Two legs carry a rigid robot figure, and this piece joins them to its spine. Take the spine's axis as x 0, y 0, with y backward.

Below, at x ±70, are the legs' top flanges, 40 wide and 72 long, each with M8 threads at y ±26 and a cable loom coming up through its centre in a grommet for a 24 mm hole. Above, a 40 mm square tube with a 3 mm wall stands on the centre and is welded on. The cover around it leaves an oval of about 210 × 145.

The worst load is a guest leaning on a corner of the loaded tray: 97 N m fore and aft and 49 N m sideways, all passing from the spine to the two legs. Indoors, hidden from view. 500 a year.

A flat plate does it, laser cut from S235 and powder coated with the upper frame once that is welded. It is 180 × 80 × 6 with corners of 16.

Between the spine's side and each flange the plate is twisted by half the fore-and-aft moment: 3 × 48,500 / (80 × 6²) = 51 MPa in shear. The sideways moment gives 350 N at each leg, 50 mm from the spine's face, so 17.5 N m and 36 MPa in bending. Together that is about 95 MPa against a yield of 235. At 4 mm it would be about 214, too close.

Four 9 mm holes at x ±70, y ±26 take the M8 bolts. Their 1 mm of play lets two welded legs and a welded trunk come together. Two 24 mm holes pass the looms, and a third lies in the middle, inside the spine.

The model, in CadQuery:

```python
"""Pelvis plate."""

import cadquery as cq

CLEAR = {3: 3.4, 4: 4.5, 5: 5.5, 6: 6.6, 8: 9}  # clearance holes, ISO 273 medium
HIP_X = 70
HIP_BOLT_Y = 26
PELVIS_PLATE = (180, 80, 6)
LOOM_HOLE = 24

plate = (
    cq.Workplane("XY")
    .box(*PELVIS_PLATE, centered=(True, True, False))
    .edges("|Z")
    .fillet(16)
)
plate = plate.cut(
    cq.Workplane("XY")
    .rarray(2 * HIP_X, 2 * HIP_BOLT_Y, 2, 2)
    .circle(CLEAR[8] / 2)
    .extrude(PELVIS_PLATE[2])
)
plate = plate.cut(
    cq.Workplane("XY")
    .rarray(HIP_X, 1, 3, 1)
    .circle(LOOM_HOLE / 2)
    .extrude(PELVIS_PLATE[2])
)

result = plate
```
